The window of a vacuum oven, 12.7 mm thick and 3.97 kg, floats behind the door on four sprung studs, and at each corner a part must grip the glass and join it to its stud; that makes 1,600 a year, working at about 200 °C. Measured from the two glass edges, the stud's axis lies 23 mm in from both and its spigot is 5 mm in diameter, while rubber channels 60 mm long, centred 37 mm from the corner, add 1 mm on each face and on the edge. A spring round the stud pushes with up to 31 N towards the glass, and two lower corners carry 20 N each; the door's wall stands 9 mm outside the edge and the tips of its hinge bolts 4 mm, and the chamber's rim, which the glass approaches to 0.6 mm, begins 8 mm inside it.

The part has to hold two edges of a corner and pass a spring's push into the glass without touching it. It is an L-shaped plate in front of the glass, with a hook on each outer side that wraps the padded edge. Laser and brake make it from 1.2 mm stainless 304, which needs no coating at 200 °C and can be welded to the stud through the 5.2 mm hole.

The hooks lap 4.9 mm over the back of the glass. There is no room for them in front of the rim, so they stay 3.1 mm outside it.

Each hook is 60 mm long and runs 44 mm back past the stud. The pads can then balance the push, although the stud lies inside both edges. Across the corner the plate sees 15.7 N x 29 mm / 8.3 mm³ = 55 MPa.

The hooks stop short of the corner, which leaves it open so that both can be bent.

The model, in CadQuery:

```python
"""Glass clip.

The origin is on the stud's axis, at the plate's face away from the glass.
The glass edges lie at x = 23 and y = 23, and z points towards the glass.
"""

import cadquery as cq

SKIN = 1.2
GLASS, GLASS_T, PAD, PAD_L, PAD_AT = 350, 12.7, 1, 60, 138
STUD_AT = 152

edge, m = GLASS / 2 + PAD + SKIN / 2 - STUD_AT, SKIN / 2
lip = SKIN + 2 * PAD + GLASS_T + m
hook = [
    (-12, 0),
    (edge + m, 0),
    (edge + m, lip + m),
    (edge - 6.5, lip + m),
    (edge - 6.5, lip - m),
    (edge - m, lip - m),
    (edge - m, SKIN),
    (-12, SKIN),
]

# Sheet of thickness SKIN, bent at an inner radius of SKIN
strip = (
    cq.Workplane("XZ")
    .workplane(offset=STUD_AT - PAD_AT)
    .polyline(hook)
    .close()
    .extrude(PAD_L / 2, both=True)
    .edges("|Y")
    .filter(lambda e: abs(e.Center().x - (edge - m)) < 0.01)
    .fillet(SKIN)
    .edges("|Y and >X")
    .fillet(2 * SKIN)
)

# One hook for each side of the glass corner, with the stud hole where they overlap
clip = strip.union(strip.mirror((1, -1, 0), (0, 0, 0)))
clip = clip.cut(cq.Workplane("XY").circle(5.2 / 2).extrude(7, both=True))

result = clip
```
